- Closes the filler of a drone's pesticide tank. It is opened at every refill, about every ten minutes, with wet gloves.
- Heights from the top face of the tank's filler spout, on which the neck is welded.
- Neck: 76 × 2 mm external thread from 22 to 37 mm, end face at 37 mm. Its 78 mm flange reaches up to 18 mm.
- Gasket: 75 × 64 × 2 mm rubber ring on that end face, to be squeezed to 1.6 mm.
- Air must enter as liquid leaves: a bought breather with an M12 × 1.5 thread, 6 mm long, and an O-ring under a 16 mm hexagon.
- Chemicals, sun, 45 °C.
- 120 a year.

Wet gloves ask for a large, ribbed grip. The cap is 87 mm across with 20 flutes round its rim, each 1.5 mm deep and 15 mm long. They leave 4 mm of wall over the thread.

Polypropylene stands up to the liquid. Plain grades turn brittle in the sun, so the rod must be a black, UV-stabilised one. The cap is turned from rod, and then the flutes are milled; 120 a year would not repay a threaded mould.

Inside, the floor stands at 38.6 mm, which squeezes the gasket to 1.6 mm when the cap is home. The skirt ends at 20 mm, 2 mm above the neck's flange, so the gasket always tightens first. About 12 mm of thread engages, six turns. A 76.6 mm relief above the thread lets the tool run out and leaves the gasket free.

The top is 4.4 mm thick. That gives the breather nearly three turns of thread in the centre, and a flat face for its O-ring.

CAD program (FreeCAD, mm):

```python
"""Filler cap."""

import math
import FreeCAD as App
import Part
from FreeCAD import Vector

FILL_THREAD = 76
GASKET_SET = 1.6
NECK_TOP = 37
CAP_RELIEF = 4.15
FILL_CAP_FLOOR = NECK_TOP + GASKET_SET
FILL_CAP_TOP = 43
VENT_THREAD = 12
FILL_CAP_D = 87
FILL_CAP = ([(FILL_CAP_D, 20, 0.5), (FILL_CAP_D, FILL_CAP_TOP, 1.5)],
            [(FILL_THREAD, 20), (FILL_THREAD, FILL_CAP_FLOOR - CAP_RELIEF), (76.6, FILL_CAP_FLOOR - CAP_RELIEF), (76.6, FILL_CAP_FLOOR), (VENT_THREAD, FILL_CAP_FLOOR), (VENT_THREAD, FILL_CAP_TOP)])
FILL_FLUTES = (20, 9.525, 1.5, 15)


def half_section(profile):
    """The closed half section (radius, z, edge break) of a turned outline."""
    outside, inside = profile
    return [(p[0] / 2, p[1], p[2] if len(p) > 2 else 0) for p in outside + inside[::-1]]


def turned(profile):
    corners = half_section(profile)
    points = [Vector(r, 0, z) for r, z, _ in corners]
    outline = []
    for i, (r, z, size) in enumerate(corners):
        p = points[i]
        if size:
            before = (points[i - 1] - p).normalize()
            after = (points[(i + 1) % len(points)] - p).normalize()
            outline += [p + before * size, p + after * size]
        else:
            outline.append(p)
    return Part.Face(Part.makePolygon(outline + outline[:1]))


def on_arm(turn, r, side=0):
    """The plan position at radius r in the direction turn (degrees), and so far to its left."""
    c, s = math.cos(math.radians(turn)), math.sin(math.radians(turn))
    return r * c - side * s, r * s + side * c


def flute_centres(d, flutes):
    """Where the cutter stands for each flute of a grip."""
    count, cutter, deep, _ = flutes
    return [on_arm(360 * k / count, (d + cutter) / 2 - deep) for k in range(count)]


cap = turned(FILL_CAP).revolve(Vector(0, 0, 0), Vector(0, 0, 1), 360)
flutes = [Part.makeCylinder(FILL_FLUTES[1] / 2, FILL_FLUTES[3], Vector(x, y, FILL_CAP_TOP), Vector(0, 0, -1))
          for x, y in flute_centres(FILL_CAP_D, FILL_FLUTES)]
cap = cap.cut(flutes).removeSplitter()

result = cap
Part.show(result)
```
